Inside a rescue vehicle's round cabin, a hand winch and a gas panel hang near the ceiling. Each needs a bracket from a ring frame: two a year.

Heights are above the cabin's axis, at the crown.
- The ring frame is a flat steel plate from 795 to 925. The bracket may be welded to its face.
- The gear's centre is at 490. Its base is 132 high and 90 wide, 3 thick, with four 9 mm holes at 56 above and below and 29 to each side.
- The winch pulls 3.5 kN downward, up to 20 degrees forward, 76 in front of the mounting face.
- Its crank sweeps up to 722, and a hand needs 70 mm above that.
- On one bracket a 110 × 130 plate for a stop button is welded to the back.
- Damp air.

Nothing may stand between the crank and the ring frame, so the bracket is a plain hanging strip without ribs. It is plasma-cut from 15 mm S355, 480 × 100, with its corners rounded to 20.

It runs from 425 to 905. That backs the gear's base, apart from its lowest edge and corners, and laps the ring frame by 110 mm for the weld, while staying 20 mm short of the shell.

A straight pull acts about 84 mm from the middle of the plate: 3.5 kN gives 290 Nm, or 78 MPa over 100 × 15. A forward pull works against this at the ring frame. Four tapped M8 holes take the gear's screws, so nobody has to hold nuts behind the plate.

CAD program (build123d, mm):

```python
"""Cabin bracket."""

from functools import cache
from math import acos, atan2, cos, degrees, radians, sin
from build123d import *

HULL_R = 950
HULL_T = 25
CABIN_BRACKET, CABIN_GEAR_Z = (480, 100, 15), 490  # the winch's crank passes the ring frame with 70 for a hand


def polar(r, angle):
    return r * cos(radians(angle)), r * sin(radians(angle))


def outline(*corners):
    """A face through corners, counter-clockwise: (u, v) is sharp, (u, v, r) an arc about that centre."""
    discs = [(Vector(c[0], c[1]), c[2] if len(c) > 2 else 0) for c in corners]
    sides = []
    for (p, r), (q, s) in zip(discs, discs[1:] + discs[:1]):
        normal = Vector(*polar(1, degrees(atan2((q - p).Y, (q - p).X) - acos((r - s) / (q - p).length))))
        sides.append((p + normal * r, q + normal * s, s))
    with BuildSketch() as face:
        with BuildLine():
            for (a, b, radius), following in zip(sides, sides[1:] + sides[:1]):
                Line(a, b)
                if radius:
                    TangentArc(b, following[0], tangent=b - a)
        make_face()
    return face.sketch


def rectangle(w, h, r=0, u=0, v=0):
    return outline(*[(u + i * (w / 2 - r), v + j * (h / 2 - r), r) for i, j in ((-1, -1), (1, -1), (1, 1), (-1, 1))])


def disc(d, u=0, v=0):
    with BuildSketch() as face:
        with Locations((u, v)):
            Circle(d / 2)
    return face.sketch


def holes(d, centres):
    return [disc(d, u, v) for u, v in centres]


def plate(face, thickness, *openings):
    """A flat plate about z = 0, less its holes and windows."""
    with BuildPart() as part:
        with BuildSketch(Plane.XY.offset(-thickness / 2)):
            add(face)
            for opening in openings:
                add(opening, mode=Mode.SUBTRACT)
        extrude(amount=thickness)
    return part.part


HULL_IN = HULL_R - HULL_T
GEAR_SCREWS = [(u, v) for u in (-56, 56) for v in (-29, 29)]  # the hand winch's base


@cache
def make_cabin_bracket():
    """It hangs from the crown of a ring frame; x runs up it from the gear's centre, 490 above the cabin's axis."""
    length, width, thickness = CABIN_BRACKET
    return plate(rectangle(length, width, 20, HULL_IN - 20 - CABIN_GEAR_Z - length / 2), thickness, *holes(8, GEAR_SCREWS))


result = make_cabin_bracket()
```
